Please design the front end piece for a robot's dust cover. It holds the cover's front end above the deck and closes it to the eye.

The cover is a channel, open below, with 2 mm walls. Outside it is 104 wide from its lower edges, at z 10.5, up to z 13.6, then leans in at 30° from the vertical to 92 at its top, z 24. It starts at y 14.3 and has M4 clearance holes in its top at x ±40, y 20.5. For greasing it slides off to the rear once its screws are out, and this piece stays put.

Here y runs back from the deck's front edge, z up from the deck, and x from the cover's middle. The 8 mm deck has M4 clearance holes at x ±38, y 8, reached from below. A moving table comes as far forward as y 32, and a screw head lies in front: stay between y -8 and y 30. Someone may lean on the cover with 100 N. Indoors; 500 a year.

The piece is a solid block that must match the cover's outline outside and fit within it behind, with threads from above and below. At 500 a year, I mill it from 6061-T6 and anodise it.

The front 18 mm has the cover's outline, carried down to the deck, 104 x 24 mm in all, and ends 0.3 mm before the cover, as an even seam. Its front edge slopes like the cover's sides, so the bevel runs round the end.

Behind it a 12 mm tongue reaches under the cover, drawn in by the 2 mm wall and 0.4 mm of play at each side. The cover's top rests on it at z 22, so a leaning hand loads metal and not the screws. Nothing hooks over the cover, which can slide straight back.

Two M4 threads, 8 mm deep, take the cover's screws. Two more, 10 mm deep, enter from below, so no deck screw shows. The piece runs from y -4 to y 26.

The part in CadQuery (millimetres):

```python
"""Cover support. Here y runs back from the piece's own front, which lies at y -4 in the brief; x and z are as in the brief."""

import math
import cadquery as cq

X_COVER_H = 24
X_COVER_HALF = 52
X_COVER_BEVEL = 6
COVER_T = 2
X_COVER_KNEE = X_COVER_H - X_COVER_BEVEL / math.tan(math.radians(30))
SUPPORT_NOSE = 18
SUPPORT_L = 30
SUPPORT_SCREW = (40, 24.5)
PZ = 1
NZ = -1
PITCH = {3: 0.5, 4: 0.7, 5: 0.8, 6: 1}
POINT = math.tan(math.radians(20)) / 2  # a drill's point over its diameter


def pilot(m, depth):
    """Diameter and full depth of the drilled hole under a thread."""
    return round(m - PITCH[m], 1), depth + 2.5 * PITCH[m]


SUPPORT_BOLT = (38, 12)


def mirrored(half):
    """The corners of a whole outline from those of its right half."""
    return half + [(-x, z) for x, z in reversed(half)]


def tapped(m, depth, way, at):
    """A tapped hole's shape, running from its mouth along z; way: into the metal."""
    core, full = pilot(m, depth)
    points = [(0, 0), (m / 2, 0), (m / 2, depth), (core / 2, depth), (core / 2, full), (0, full + POINT * core)]
    return (
        cq.Workplane("XZ", origin=at)
        .polyline([(r, way * z) for r, z in points])
        .close()
        .revolve(360, (0, 0), (0, 1))
    )


def x_cover_side(inset, low):
    """The right edge of the cover's outline, or of one inside it, from the top down."""
    slope = math.tan(math.radians(30))
    return [
        (X_COVER_HALF - X_COVER_BEVEL - inset * slope, X_COVER_H - inset),
        (X_COVER_HALF - inset, X_COVER_KNEE - inset * math.tan(math.radians(15))),
        (X_COVER_HALF - inset, low),
    ]


SUPPORT_PLAY = 0.4
SUPPORT_TONGUE = mirrored([(x - SUPPORT_PLAY, z) for x, z in x_cover_side(COVER_T, 0)])

nose = cq.Workplane("XZ").polyline(mirrored(x_cover_side(0, 0))).close().extrude(-SUPPORT_NOSE)
front_bevel = (
    cq.Workplane("YZ")
    .polyline([(0, X_COVER_KNEE), (X_COVER_BEVEL, X_COVER_H), (0, X_COVER_H)])
    .close()
    .extrude(X_COVER_HALF, both=True)
)
tongue = (
    cq.Workplane("XZ", origin=(0, SUPPORT_NOSE, 0))
    .polyline(SUPPORT_TONGUE)
    .close()
    .extrude(-(SUPPORT_L - SUPPORT_NOSE))
)
support = nose.cut(front_bevel).union(tongue)

for side in (-1, 1):
    cover_hole = tapped(4, 8, NZ, (side * SUPPORT_SCREW[0], SUPPORT_SCREW[1], X_COVER_H - COVER_T))
    deck_hole = tapped(4, 10, PZ, (side * SUPPORT_BOLT[0], SUPPORT_BOLT[1], 0))
    support = support.cut(cover_hole).cut(deck_hole)

result = support
```
